This piece closes the underside of a pluggable-module cage, between the module and the circuit board. Dimensions in mm: x from the centreline, y from the mouth, z from the cage's underside.

- The cage's two side lips fill z 0 to 0.25. Their inner edges are at x ±8.675 up to y 9.25, and at x ±7.575 from there to y 43.55, with short gaps.
- The module, 18.35 wide, slides at z 0.25, pressed down with up to 25 N.
- The board's face is at z -0.4.
- A connector starts at y 43.8.
- A contact spring folds over the front edge, which must be one layer 0.25 thick centred on z 0.125. Its two barbs lock at x ±4.35, y 0.6; its six tongues, 1.3 wide at 2.9 pitch, reach y 7.75.
- A 0.9 wide jig key enters at x -8.675 to -7.575, y 17.4.
- 200,000 a year, joined to the lips.

The front edge has to lie between the lips, while further back there is room only beneath them. So the plate is 17.35 mm wide and steps down by its own thickness between y 8.5 and 9.1. At the mouth it meets the lips edge to edge for a seam weld; behind the step it laps 1.1 mm under them for spot welds and still clears the board by 0.15.

Half-hard stainless 304, 0.25 mm thick, suits the spring's fold. A progressive die pierces, trims, embosses and steps it.

Behind the step the plate lies 0.25 below the module. Nine embossed ribs, 0.25 high with 45° flanks, bring the support back to z 0.25 across the middle. The outer rows end just inside the lips.

The plate stops at y 43.55, ahead of the connector. Six slots and two holes near the mouth take the spring's tongues and barbs, and a notch in one edge takes the jig key.

The model, in FreeCAD:

```python
"""Floor."""

from math import cos, radians, sin
import FreeCAD as App
import Part
from FreeCAD import Vector

T = 0.25  # sheet and inner bend radius of cage, floor and rear cover
BORE_W = 18.65
ROOF_W = BORE_W - 2 * T
RELIEF = 0.4
CORNER = 0.15
SHOULDER_W = 1.9
PIN_FIRST, PIN_PITCH = 17.9, 9
PIN_GAP = SHOULDER_W + 2 * RELIEF
FLOOR_END = PIN_FIRST + 3 * PIN_PITCH - PIN_GAP / 2
STEP_Y = 8.5
MOUTH_LIP, LIP = 0.4, 1.5
FLOOR_W, STEP_ANGLE = ROOF_W - 2 * MOUTH_LIP, 30
RIB_W, RIB_LONG, RIB_H, RIB_R, RIB_X, RIB_Y, RIB_PITCH, RIB_MID_Y = 0.9, 5.4, T, 0.3, 6.8, 12.5, 10.6, 16  # level with the lips
RIBS = [(x, y + i * RIB_PITCH) for x, y in ((-RIB_X, RIB_Y), (0, RIB_MID_Y), (RIB_X, RIB_Y)) for i in range(3)]
GUIDE_W, GUIDE_DEEP, GUIDE_Y = 0.9, LIP - MOUTH_LIP, 17.4  # notches in far lip and floor, which the welding jig's pin lines up
DART_LONG = 0.45
DART_ROOT = 0.8
DART_HOLE = (1, 0.5)
SLOT_W, SLOT_Y, SLOT_LONG = 1.6, 7.15, 1.7  # slots for the leaves' tongues
WIDE_PITCH = 2.9
WIDE = {"tongues": [(i - 2.5) * WIDE_PITCH for i in range(6)], "darts": [-1.5 * WIDE_PITCH, 1.5 * WIDE_PITCH]}


def block(width, length, h):
    """Block centred on the origin, reaching h up and down."""
    return Part.makeBox(width, length, 2 * h, Vector(-width / 2, -length / 2, -h))


def rounded(width, length, r, h):
    """Block with upright corners of radius r, centred on the origin."""
    b = block(width, length, h)
    upright = [e for e in b.Edges if abs(e.Vertexes[0].Z - e.Vertexes[1].Z) > h]
    return b.makeFillet(r, upright)


def at(y, z):
    """Point of the sheet's profile."""
    return Vector(-FLOOR_W / 2, y, z)


# the bent sheet, stepping down by one thickness
s, c = sin(radians(STEP_ANGLE)), cos(radians(STEP_ANGLE))
half_s, half_c = sin(radians(STEP_ANGLE / 2)), cos(radians(STEP_ANGLE / 2))
step_run = T * (3 * c - 2) / s
step_end = STEP_Y + 3 * T * s + step_run * c

top = [
    at(0, T),
    at(STEP_Y, T),
    at(STEP_Y + 2 * T * half_s, 2 * T * half_c - T),
    at(STEP_Y + 2 * T * s, 2 * T * c - T),
    at(step_end - T * s, T - T * c),
    at(step_end - T * half_s, T - T * half_c),
    at(step_end, 0),
    at(FLOOR_END, 0),
]
bottom = [
    at(FLOOR_END, -T),
    at(step_end, -T),
    at(step_end - 2 * T * half_s, T - 2 * T * half_c),
    at(step_end - 2 * T * s, T - 2 * T * c),
    at(STEP_Y + T * s, T * c - T),
    at(STEP_Y + T * half_s, T * half_c - T),
    at(STEP_Y, 0),
    at(0, 0),
]
edges = []
for p in (top, bottom):
    edges += [
        Part.LineSegment(p[0], p[1]).toShape(),
        Part.Arc(p[1], p[2], p[3]).toShape(),
        Part.LineSegment(p[3], p[4]).toShape(),
        Part.Arc(p[4], p[5], p[6]).toShape(),
        Part.LineSegment(p[6], p[7]).toShape(),
    ]
    end = bottom[0] if p is top else top[0]
    edges.append(Part.LineSegment(p[7], end).toShape())
floor = Part.Face(Part.Wire(edges)).extrude(Vector(FLOOR_W, 0, 0))

guide = block(2 * GUIDE_DEEP, GUIDE_W, 1).translated(Vector(-FLOOR_W / 2, GUIDE_Y, 0))

# the slots for an EMI spring's tongues, and the holes for its barbs
slot = rounded(SLOT_W, SLOT_LONG, CORNER, 1)
slots = [slot.translated(Vector(x, SLOT_Y, 0)) for x in WIDE["tongues"]]
dart = block(*DART_HOLE, 1)
darts = [dart.translated(Vector(x, DART_ROOT - DART_LONG / 2, 0)) for x in WIDE["darts"]]
floor = floor.cut([guide] + slots + darts)

# embossed ribs, on which the module slides; their straight feet stand in the sheet
rib = rounded(RIB_W + 2 * RIB_H, RIB_LONG + 2 * RIB_H, RIB_R + RIB_H, RIB_H)
rib_top = max(rib.Faces, key=lambda f: f.CenterOfMass.z)
rib = rib.makeChamfer(RIB_H, rib_top.Edges)
ribs = [rib.translated(Vector(x, y, 0)) for x, y in RIBS]
floor = floor.fuse(ribs).removeSplitter()
floor = floor.cut([r.translated(Vector(0, 0, -T)) for r in ribs])

result = floor.removeSplitter()
Part.show(result)
```
